A 24 V wheel motor with three phases and 15 pole pairs needs this winding for one tooth, 360,000 a year. Nine teeth are in series to a phase, in threes: six are wound like this, and the middle one of each three is its mirror image. The insulated tooth is 4.8 mm wide in the slots and 30 mm long, with rounded 1.7 mm caps on its ends; wire may lie between 31.3 and 50.4 mm from the motor's axis. Teeth stand 13.33° apart, and a like winding fills the other half of each slot, so a machine must still be able to pass wire between the two. A tooth carries 0.2 mWb of useful flux, and the phase must give 0.8 N m per ampere rms. It carries 10 A continuously, at up to 120 °C.

Nine coils must give 0.8 N m/A, so each needs 0.8 / (1.5 × 15 × 0.0002 × √2 × 9) = 14 turns. One thick wire would bend badly round so narrow a tooth, so each turn is three strands of 0.8 mm enamelled copper: 1.5 mm² in all, or 6.6 A/mm² at 10 A.

That makes 42 passes, laid by a flyer straight on to the tooth and varnished. The slot widens outward, so the layers shorten toward the tip: 22 places next to the tooth, then 14, then 7, with one turn shared where the wire climbs from the first layer to the second. In the slots each layer lies in the grooves of the one below. A lane of 0.95 mm between bare copper, or 0.89 mm between enamel, stays open to the neighbouring coil at the tightest place, so a strand of 0.86 mm over its enamel still gets past, with 0.03 mm to spare. Both ends come out at the same end of the core, where the coils are linked.

The part in CadQuery (millimetres):

```python
"""Coil. 14 turns of three strands in hand. Each strand lies in its true place, but they are drawn as one wire"""

import math
import cadquery as cq

SHEET_T, SHEETS = 0.5, 60
STACK = SHEET_T * SHEETS
STACK_HALF = STACK / 2
TOOTH_W = 4.4
LINER_T, CUFF = 0.2, 0.8  # liners and wedges stand out of the core by the cuff, into the end insulators
WIRE_D, WIRE_PITCH, LAYER_TURNS, LAST_TURN_R = 0.8, 0.86, (22, 14, 7), 49.8  # neighbouring coils leave a lane of 0.95 at least between bare copper
TAIL_Z, LEAD_OUT = -18, (39, 3.5)  # a coil's start, and where its finish points, along and across the tooth
CROWN_H = 1.7


def polar(r, angle):
    return r * math.cos(math.radians(angle)), r * math.sin(math.radians(angle))


LAYER_STEP = WIRE_PITCH * math.cos(math.radians(30))  # in the slots, each layer lies in the grooves of the one below


def coil_legs():
    """Along, across and layer of each of the wire's 84 straights through the slots: out to the tip, back, and out again."""
    legs = []
    for layer, turns in enumerate(LAYER_TURNS):
        places = sorted((LAST_TURN_R - (k + layer % 2 / 2) * WIRE_PITCH for k in range(turns)), reverse=bool(layer % 2))
        legs += [(along, side * (TOOTH_W / 2 + LINER_T + WIRE_PITCH / 2 + layer * LAYER_STEP), layer) for along in places for side in (-1, 1)]
    climb = 2 * LAYER_TURNS[0]  # one turn is shared by the first two layers
    return legs[:climb - 1] + legs[climb + 1:]


def coil_straights():
    """Both ends of each straight of the wire, from start to finish: a leg in a slot, then a head over the end insulator."""
    def bend_r(layer):
        return CROWN_H - CUFF + WIRE_PITCH / 2 + layer * LAYER_STEP

    legs = coil_legs()
    straights, at = [], cq.Vector(*legs[0][:2], TAIL_Z)
    for k, (leg, following) in enumerate(zip(legs, [*legs[1:], (*LEAD_OUT, legs[-1][2])])):
        up = cq.Vector(0, 0, (-1) ** k)
        a, b = (cq.Vector(*place[:2], 0) + up * (STACK_HALF + CROWN_H + (following[2] + 0.5) * WIRE_PITCH) for place in (leg, following))
        slantwise = abs(b.x - a.x) > 2 * WIRE_PITCH  # to the last layer's start, and out; otherwise the wire moves on along the tooth in its bends
        shift = cq.Vector(0 if slantwise else (b.x - a.x) / 2, 0, 0)
        way, first, second = (b - a - shift * 2).normalized(), bend_r(0 if slantwise else leg[2]), bend_r(following[2])
        straights += [(at, a - up * first), (a + shift + way * first, b - shift - way * second)]
        at = b - up * second
    return straights


def two_arcs(start, heading, end, onward):
    """From one point and direction smoothly to another: the ends of both arcs."""
    gap, spread = end - start, 2 - 2 * heading.dot(onward)
    ahead = gap.dot(heading + onward)
    middle = (start + end + (heading - onward) * ((math.sqrt(ahead ** 2 + spread * gap.Length ** 2) - ahead) / spread)) * 0.5
    return [middle, end]


def square_bend(start, heading, end, onward):
    """The ends of the arcs of a quarter circle, or of a quarter turn of a helix if the wire moves sideways in it."""
    radius = (end - start).dot(heading)
    sideways = end - start - (heading + onward) * radius
    if sideways.Length < 0.001:
        return [end]
    places = [(start, heading)]
    for angle in (14, 76):
        cos, sin = polar(1, angle)
        places.append((start + (heading * sin + onward * (1 - cos)) * radius + sideways * (angle / 90), ((heading * cos + onward * sin) * (radius * math.pi / 2) + sideways).normalized()))
    return [point for a, b in zip(places, [*places[1:], (end, onward)]) for point in two_arcs(*a, *b)]


straights = coil_straights()
wire = [cq.Edge.makeLine(*straights[0])]
for a, b in zip(straights, straights[1:]):
    for point in square_bend(a[1], (a[1] - a[0]).normalized(), b[0], (b[1] - b[0]).normalized()):
        wire.append(cq.Edge.makeTangentArc(wire[-1].endPoint(), wire[-1].tangentAt(1), point))
    wire.append(cq.Edge.makeLine(*b))

result = (
    cq.Workplane("XY", origin=straights[0][0].toTuple())
    .circle(WIRE_D / 2)
    .sweep(cq.Wire.assembleEdges(wire), transition="transformed")
)
```
